- Carries the payload of a linear table and joins guides, drive nut and load. 800 a year.
- Datum: carriage middle, heights from the housing's underside.
- Guides: four blocks, 20 mm wide, at (±29, ±41), tops at 21.5; M3 threads, 3 deep, on a 15 mm square.
- Drive: a bracket bears upward at height 27, with M4 at (±29, −13 and +1) and 3 mm dowels at (±29, −6). Bracket, nut and screw heads fill a radius of 18 mm round the screw (height 23), and 23.3 mm to each side within 9 mm of its height, from −18 to +20; the nut's 28 mm body reaches back to −26. The nut's four M4 screws, at ±17 and 5.5 mm above and below the screw, are turned from the carriage's + end.
- Housing: slots 10.8 mm wide at ±29, from 33 up to 37; between them a fixed arch, 18.9 to 20.5 mm from the screw. Inside, the walls stand at ±40 beside the blocks.
- A 16 mm sealing strip passes through lengthwise above each slot, its underside at 42.
- Ends: in each pad end a guide, 25.7 × 2.2 mm and 3.7 mm deep, carries the strip from below; caps are held by M3 at ±15.8 and ±44.2, height 43.7. Two 12 mm bumpers stop the carriage at ±29, height 27, with 6 kN in all.
- Sides: a sensor flag on M3, 7 mm to each side of the middle, height 43.5.
- Payload: M5 on 85 × 110 and 85 × 25 mm, 4 mm dowels on opposite corners of 85 × 50; face at most 55 high.
- 1,670 N down, 883 N along.

The load must pass two slots and go round a fixed arch. A hollow extrusion in 6063-T6 gives legs, necks, pads and strip tunnels at once; ends, seats, holes and a window for the nut are machined.

Each 8.5 mm neck stands over its rail, so the load goes straight down, with 1.15 mm free on each side in the slot. A 2.8 mm bridge under the arch joins the legs, 1.7 mm below the arch and 0.4 mm outside the nut's body. It is cut away for 42 mm in the middle, where the bracket needs the room, and 43.5 mm remains at each end.

The pads are 35 × 129 mm with their face at 47.3. An 18 × 3 mm tunnel in each passes the strip. The block screws go in from above through 6 mm holes, with 3.3 mm of metal under their heads. Beside the block seats, an edge 1.5 mm high lines up both blocks of a side. The M5 payload threads go through the pad's 9.3 mm.

CAD program (CadQuery, mm):

```python
"""Carriage."""

import cadquery as cq

HALF_W = 47.5
AXIS_Z = 23
SIDES = (-1, 1)
PITCH = {2.5: 0.45, 3: 0.5, 4: 0.7, 5: 0.8}
CLEAR = {2.5: 2.9, 3: 3.4, 4: 4.5, 5: 5.5}
COUNTERBORE = {3: 6, 4: 7.5, 5: 9.5}
RUN_OUT = 1.6  # pitches of core hole under a blind thread
REAM_STOCK, REAM_RUN_OUT = 0.2, 0.6
LEAD_IN = 0.3
DOWEL_GRIP = 0.02  # a hole that holds its dowel is reamed this much under size
DIE_R = 0.4  # corners of the extrusions
RAIL_X, RAIL_Z = 29, 11.5
BLOCK_W = 20
BLOCK_TOP = 10
BLOCK_Y = 41
BLOCK_HOLES = 15
NUT_SCREW_X = 17
NUT_SCREW_Z = 5.5
FLANGE_Y = 6
BRACKET_L = 24
WING_TOP = 27
BRACKET_Y = FLANGE_Y - BRACKET_L / 2
BRACKET_SCREW_Y = 7
BRACKET_TAP = 9.5
BRACKET_PIN_D = 3
BRACKET_PIN_HOLE = 6
PAD_TOP, PAD_BOTTOM, PAD_W, PAD_L = 47.3, 38, 35, 129
PAD_X = HALF_W - PAD_W / 2
PAD_BEVEL_W, PAD_BEVEL_H, PAD_EDGE = 2.7, 2.3, 1
NECK_W = 8.5
LEG_Z, LEG_TOP, SHELF_X, SHELF_Z = RAIL_Z + BLOCK_TOP, 32.3, 39.2, 24.8
EDGE_H = 1.5  # on each side, both blocks bear on one milled edge that lines them up
KEY_HOLE_D = 4  # a long 3 mm key reaches the nut's upper screws through the legs, and the lower ones under them
BRIDGE_R, TUNNEL_R = 17.2, 14.4  # the arch that joins the two legs over the screw
WINDOW_X, WINDOW_Y, WINDOW_TOP, WINDOW_R, CROWN_X = 24, 21, 37.5, 3.2, 12  # room for nut and bracket
PASSAGE_W, PASSAGE_Z, PASSAGE_H = 18, 41.5, 3  # the strip runs through the pad
LOAD_HOLE_X, LOAD_HOLE_Y, LOAD_HOLE_SINK = 42.5, (12.5, 55), 7
LOAD_PIN_D, LOAD_PIN_Y, LOAD_PIN_HOLE = 4, 25, 6
PLUG_D = 7
PLUG_SEAT = 1.8
PLUG_LEAD_IN = 0.15
SIDE_HOLE_Z, FLAG_SCREW_Y, SIDE_HOLE_Y, SIDE_TAP = 43.5, 7, 31.5, 4.8
CAP_SCREW_X = 14.2
CAP_SCREW_Z = 43.7
CAP_TAP = 5.8
GUIDE_W = 26
GUIDE_T = 2.5
GUIDE_DEPTH = 4
UP = (0, 0, 1)
DOWN = (0, 0, -1)
BACK = (0, 1, 0)


def pair(x, y, z):
    return [(side * x, y, z) for side in SIDES]


BLOCKS = [p for end in SIDES for p in pair(RAIL_X, end * BLOCK_Y, RAIL_Z)]
BLOCK_SCREWS = [(x + i * BLOCK_HOLES / 2, y + k * BLOCK_HOLES / 2, PAD_TOP) for x, y, _ in BLOCKS for i in SIDES for k in SIDES]
LOAD_HOLES = [p for y in LOAD_HOLE_Y for end in SIDES for p in pair(LOAD_HOLE_X, end * y, PAD_TOP)]
LOAD_PINS = [(side * LOAD_HOLE_X, -side * LOAD_PIN_Y, PAD_TOP) for side in SIDES]
SIDE_HOLES = (-SIDE_HOLE_Y, -FLAG_SCREW_Y, 0, FLAG_SCREW_Y, SIDE_HOLE_Y)
CAP_SCREWS = [side * PAD_X + k * CAP_SCREW_X for side in SIDES for k in SIDES]
BRACKET_SCREWS = [p for end in SIDES for p in pair(RAIL_X, BRACKET_Y + end * BRACKET_SCREW_Y, WING_TOP)]
KEY_HOLES = pair(NUT_SCREW_X, PAD_L / 2, AXIS_Z + NUT_SCREW_Z)


def both_sides(half):
    return [*half, *[(-x, z) for x, z in reversed(half)]]


def core_depth(d, depth):
    return round(depth + RUN_OUT * PITCH[d], 1)


def drill(body, points, way, d, depth, lead_in=0):
    """Holes in the face that looks that way."""
    plane = cq.Plane(origin=points[0], normal=way)
    centres = [plane.toLocalCoords(cq.Vector(*p)).toTuple() for p in points]
    holes = body.copyWorkplane(cq.Workplane(plane)).pushPoints(centres)
    if lead_in:
        return holes.cskHole(d, d + 2 * lead_in, 90, depth)
    return holes.hole(d, depth)


def tap(body, points, way, d, depth, lead_in=0):
    """Blind threads, with the core hole that runs on under them."""
    body = drill(body, points, way, d - PITCH[d], core_depth(d, depth))
    return drill(body, points, way, d, depth, lead_in)


def ream(body, points, way, d, depth, grip=0, lead_in=LEAD_IN):
    """Blind holes for dowels, H7 or tighter by the grip, with the drilled hole that runs on under them."""
    body = drill(body, points, way, d - REAM_STOCK, depth + REAM_RUN_OUT)
    return drill(body, points, way, d - grip, depth, lead_in)


def carriage_profile():
    neck_in, neck_out, pad_in, block_in = RAIL_X - NECK_W / 2, RAIL_X + NECK_W / 2, HALF_W - PAD_W, RAIL_X - BLOCK_W / 2
    foot = LEG_Z - EDGE_H
    body = (
        cq.Workplane("XZ")
        .polyline(both_sides([
            (block_in, foot), (block_in, LEG_Z), (SHELF_X, LEG_Z), (SHELF_X, SHELF_Z), (neck_out, SHELF_Z), (neck_out, PAD_BOTTOM),
            (HALF_W - PAD_EDGE, PAD_BOTTOM), (HALF_W, PAD_BOTTOM + PAD_EDGE), (HALF_W, PAD_TOP), (pad_in, PAD_TOP), (pad_in, PAD_BOTTOM + PAD_BEVEL_H),
            (pad_in + PAD_BEVEL_W, PAD_BOTTOM), (neck_in, PAD_BOTTOM), (neck_in, LEG_TOP)]))
        .close()
        .extrude(PAD_L / 2, both=True)
        .edges("|Y")
        .filter(lambda e: abs(abs(abs(e.Center().x) - RAIL_X) - NECK_W / 2) < 0.01 and e.Center().z > SHELF_Z + 0.01)
        .fillet(DIE_R)
    )
    bridge = (
        cq.Workplane("XZ")
        .moveTo(-BRIDGE_R, AXIS_Z)
        .threePointArc((0, AXIS_Z + BRIDGE_R), (BRIDGE_R, AXIS_Z))
        .close()
        .extrude(PAD_L / 2, both=True)
    )
    tunnel = (
        cq.Workplane("XZ")
        .moveTo(-TUNNEL_R, foot)
        .lineTo(-TUNNEL_R, AXIS_Z)
        .threePointArc((0, AXIS_Z + TUNNEL_R), (TUNNEL_R, AXIS_Z))
        .lineTo(TUNNEL_R, foot)
        .close()
        .extrude(PAD_L / 2, both=True)
    )
    passages = (
        cq.Workplane("XY", origin=(0, 0, PASSAGE_Z))
        .pushPoints([(side * RAIL_X, 0) for side in SIDES])
        .box(PASSAGE_W, PAD_L, PASSAGE_H, centered=(True, True, False))
        .edges("|Y")
        .fillet(DIE_R)
    )
    return body.union(bridge).cut(tunnel).cut(passages)


carriage = carriage_profile()
carriage = carriage.cut(
    cq.Workplane("XY").box(2 * HALF_W, 2 * WINDOW_Y, WING_TOP, centered=(True, True, False))  # seat of the nut bracket
)
for half_w, top in ((WINDOW_X, WINDOW_TOP), (CROWN_X, PAD_TOP)):
    carriage = carriage.cut(
        cq.Workplane("XY", origin=(0, 0, WING_TOP))
        .box(2 * half_w, 2 * WINDOW_Y, top - WING_TOP, centered=(True, True, False))
        .edges("|Z")
        .fillet(WINDOW_R)
    )
carriage = drill(carriage, KEY_HOLES, BACK, KEY_HOLE_D, PAD_L / 2 - WINDOW_Y)
carriage = tap(carriage, BRACKET_SCREWS, DOWN, 4, BRACKET_TAP)
carriage = ream(carriage, pair(RAIL_X, BRACKET_Y, WING_TOP), DOWN, BRACKET_PIN_D, BRACKET_PIN_HOLE, DOWEL_GRIP)
carriage = drill(carriage, BLOCK_SCREWS, UP, PLUG_D, PLUG_SEAT, PLUG_LEAD_IN)
carriage = drill(carriage, BLOCK_SCREWS, UP, COUNTERBORE[3], PAD_TOP - SHELF_Z)
carriage = drill(carriage, BLOCK_SCREWS, UP, CLEAR[3], PAD_TOP - LEG_Z)
carriage = drill(carriage, LOAD_HOLES, UP, 5, PAD_TOP - PAD_BOTTOM, (LOAD_HOLE_SINK - 5) / 2)  # M5 for the payload
carriage = ream(carriage, LOAD_PINS, UP, LOAD_PIN_D, LOAD_PIN_HOLE)
for side in SIDES:
    carriage = tap(carriage, [(side * HALF_W, y, SIDE_HOLE_Z) for y in SIDE_HOLES], (side, 0, 0), 3, SIDE_TAP)
for end in SIDES:
    carriage = tap(carriage, [(x, end * PAD_L / 2, CAP_SCREW_Z) for x in CAP_SCREWS], (0, end, 0), 3, CAP_TAP)
    carriage = carriage.cut(
        cq.Workplane("XZ", origin=(0, end * PAD_L / 2, 0))  # seats of the strip guides
        .pushPoints([(side * RAIL_X, PASSAGE_Z - GUIDE_T / 2) for side in SIDES])
        .slot2D(GUIDE_W, GUIDE_T)
        .extrude(end * GUIDE_DEPTH)
    )

result = carriage
```
